The control area on the steel face of a power strip needs a cover that lets light out and keeps fingers and dust from the electronics. Places are (x, height) from the middle of the face, in mm.
- To be covered but visible: a display window 21.5 x 18.5 at (3, 28.5), and 3.6 mm lamp holes at (18.5, 31.5), (18.5, 43.5), (18.5, 55.5), (2, -20.5) and (2, -25.5).
- To stay open: jack windows 16.5 x 14.6 at (10, -9.5) and 14.5 x 14.6 at (-7.5, -9.5), a 13.3 mm button hole at (3, 9), and a 1.5 mm pinhole at (-16, 16).
- The face is flat for 51 mm of its width. Outlets begin 123 mm above and below the middle.
- The button stands only 1.3 mm out of the steel and must stay easy to press.
- 10,000 a year, stuck on by hand.

One clear film does for the window and all five lamps, so there are no separate lenses to fit. It is polycarbonate, V0 grade, die-cut from 0.5 mm sheet. That thickness leaves the button 0.8 mm proud.

The outline is 50 x 126 mm. The width stays on the flat of the face, as a film that ran on to the bends would lift at its edges. The top edge is 3.7 mm above the highest lamp hole, which leaves a land for adhesive. The sheet runs on to 65 mm below the middle. Corners have a 2 mm radius, so they don't catch and peel.

The four openings repeat those of the steel, and the jacks and the button keep their clearance. The narrowest place is the 2 mm bridge between the two jack windows, which needs care when the film is laid down.

CAD program (OpenSCAD, mm):

```openscad
// Overlay. It covers the display's window and the lamps.
//
// The origin is the film's own middle, 2 below the middle of the face. Y points up, and the side at z = 0 lies on the steel.

$fn = 96;

FILM = 0.5;
OVERLAY_AT = [0, -2];
OVERLAY = [50, 126];
BUTTON_AT = [3, 9];
BUTTON_D = 12.5;
BUTTON_PLAY = 0.4;
RESET_AT = [-16, 16];
RESET_HOLE = 1.5; // pinhole over the reset switch
NETWORK_AT = [10, -9.5];
SERIAL_AT = [-7.5, -9.5];
RJ45 = [11.9, 8];
RJ12 = [9.9, 6];
JACK_H = 14;
JACK_PLAY = 0.3;
JACK_WALL = 2;

function jack_window(jack) =
    [jack[0] + 2 * JACK_WALL + 2 * JACK_PLAY, JACK_H + 2 * JACK_PLAY];

JACK_WINDOWS = [[jack_window(RJ45), NETWORK_AT], [jack_window(RJ12), SERIAL_AT]];
SWITCH_HOLES = [[BUTTON_D + 2 * BUTTON_PLAY, BUTTON_AT], [RESET_HOLE, RESET_AT]];
WINDOW_R = 0.3;
FILM_R = 2;

module rounded_rect(size, r) {
    offset(r = r)
        offset(delta = -r)
            square(size, center = true);
}

module overlay() {
    linear_extrude(height = FILM)
        difference() {
            rounded_rect(OVERLAY, FILM_R);

            for (window = JACK_WINDOWS)
                translate(window[1] - OVERLAY_AT)
                    rounded_rect(window[0], WINDOW_R);

            for (hole = SWITCH_HOLES)
                translate(hole[1] - OVERLAY_AT)
                    circle(d = hole[0]);
        }
}

overlay();
```
